Close the back of a small ABS contact housing and hold its M8 connector. Heights are from the tool holder's lower face, x from the centre line. The housing is 44 mm wide from height 35 to 52.5 mm, 36 mm at its top and 43 mm at its foot, up to height 16.8 mm. It runs from height 11.8 to 61 mm, with a 32.4 mm waist between 19.2 and 31.5 mm that your part must not overhang. Its opening is 25 mm wide from height 58.5 down to 28.5 mm, then tapers to 14 mm wide at height 14 mm. The connector centres at height 22 mm: an 8 mm threaded barrel with a flat on its lower side, 7.4 mm across, pointing rearward from a hexagon that lies 1.7 mm inside the housing's rear face. Its nut goes on outside. An M5 screw enters at height 41.5 mm. Sleeves of 4.5 mm come through at x ±16.5, height 36 mm, and ±12.5, height 16.5 mm, under M3 heads that press with about 300 N each. Contact tails must stay enclosed. 300 a year, indoors.

The connector's hexagon lies 1.7 mm below the housing's rear face, so a flat lid would leave it loose. I add a spigot 1.7 mm high on a 1 mm plate. The nut then draws the hexagon against the spigot and clamps 2.7 mm of plastic, while the plate outside stays thin.

The spigot follows the opening with 0.15 mm of gap all round, which places the cover roughly while its screw goes in. The sleeves allow only 0.1 mm between the cover's holes and the housing's, also 4.6 mm, so two 4.5 mm sleeves are put through both before the screw is tightened. The plate has the housing's outline, waist included.

The connector's hole is 8.2 mm with a flat, 7.6 mm across, so the barrel cannot turn when the nut or a plug is tightened. The M5 screw has a 5.5 mm hole. The sleeves have 4.6 mm holes, which leave 20.8 mm² under each 6.9 mm screw flange: 300 N makes 14 MPa, safe for ABS but subject to creep.

It is milled from ABS sheet in one set-up, with the outer face taped down.

CAD program (build123d, mm):

```python
"""Cover. y is the height above the tool holder's lower face; z counts rearward from the housing's rear face."""

from build123d import *

EDGE = 0.3  # radius of the outline's corners at height 35
LEAD_IN = 0.5  # radius of the outline's corners at the shoulders and the top
BLOCK_HALF, BLOCK_TOP_HALF = 22, 18
BLOCK_TOP, BLOCK_SHOULDER, BLOCK_CHIN = 61, 52.5, 35
WAIST_HALF, WAIST_R = 16.2, 2.5
WAIST_TOP = 31.5
WAIST_BOTTOM = 19.2
FOOT_HALF, FOOT_TOP, FOOT_R = 21.5, 16.8, 1.5
FOOT_BOTTOM = 11.8
HOUSING_T, COVER_T = 11.6, 1
CAVITY_HALF, CAVITY_TOP, CAVITY_BOTTOM, CAVITY_R = 12.5, 58.5, 14, 3.2
CAVITY_HEEL_HALF, CAVITY_HEEL = 7, 28.5  # narrower between the lower screws
LID_SPIGOT_H, LID_PLAY = 1.7, 0.15
LID_SCREW_Z = 41.5
LID_SCREW_CLEAR = 5.5
SPACER_HOLE = 4.6
FIX_UPPER_X, FIX_UPPER_Z, FIX_UPPER_L = 16.5, 36, 40
FIX_LOWER_X, FIX_LOWER_Z, FIX_LOWER_L = 12.5, 16.5, 35  # inboard here to miss M6 threads in the tool holder
FIXINGS = [(side * x, z, length) for x, z, length in
           ((FIX_UPPER_X, FIX_UPPER_Z, FIX_UPPER_L), (FIX_LOWER_X, FIX_LOWER_Z, FIX_LOWER_L)) for side in (1, -1)]
SOCKET_Z = 22
SOCKET_D = 8
SOCKET_FLAT = 7.4
SOCKET_HOLE_PLAY = 0.2


def both_sides(half):
    """A closed outline from its right half."""
    return [*half, *((-x, y) for x, y in reversed(half))]


def rounded(corners):
    """A symmetric outline from the corners (x, y, radius) of its right half."""
    with BuildSketch() as outline:
        Polygon(*both_sides([(x, y) for x, y, _ in corners]), align=None)
        for x, y, radius in corners:
            if radius:
                fillet([v for v in outline.vertices() if abs(abs(v.X) - x) + abs(v.Y - y) < 1e-6], radius)
    return outline.sketch


BLOCK_BASE = [(FOOT_HALF, FOOT_BOTTOM, FOOT_R), (FOOT_HALF, FOOT_TOP, FOOT_R), (WAIST_HALF, WAIST_BOTTOM, WAIST_R),
              (WAIST_HALF, WAIST_TOP, WAIST_R), (BLOCK_HALF, BLOCK_CHIN, EDGE)]
BLOCK_OUTLINE = [*BLOCK_BASE, (BLOCK_HALF, BLOCK_SHOULDER, LEAD_IN), (BLOCK_TOP_HALF, BLOCK_TOP, LEAD_IN)]
CAVITY_OUTLINE = [(CAVITY_HEEL_HALF, CAVITY_BOTTOM, CAVITY_R), (CAVITY_HALF, CAVITY_HEEL, CAVITY_R), (CAVITY_HALF, CAVITY_TOP, CAVITY_R)]


def socket_outline(play=0.0):
    """The connector's barrel with the flat that keeps it from turning."""
    with BuildSketch() as outline:
        Circle((SOCKET_D + play) / 2)
        with Locations((0, SOCKET_D / 2 - SOCKET_FLAT - play / 2)):
            Rectangle(SOCKET_D, SOCKET_D, align=(Align.CENTER, Align.MAX), mode=Mode.SUBTRACT)
    return outline.sketch


with BuildPart() as cover:
    extrude(rounded(BLOCK_OUTLINE), amount=COVER_T)
    with BuildSketch():
        add(rounded(CAVITY_OUTLINE))
        offset(amount=-LID_PLAY)
    extrude(amount=-LID_SPIGOT_H)
    extrude(Pos(0, SOCKET_Z) * socket_outline(SOCKET_HOLE_PLAY), amount=HOUSING_T, both=True, mode=Mode.SUBTRACT)
    with Locations((0, LID_SCREW_Z)):
        Hole(LID_SCREW_CLEAR / 2)
    with Locations(*((x, z) for x, z, _ in FIXINGS)):
        Hole(SPACER_HOLE / 2)

result = cover.part
```
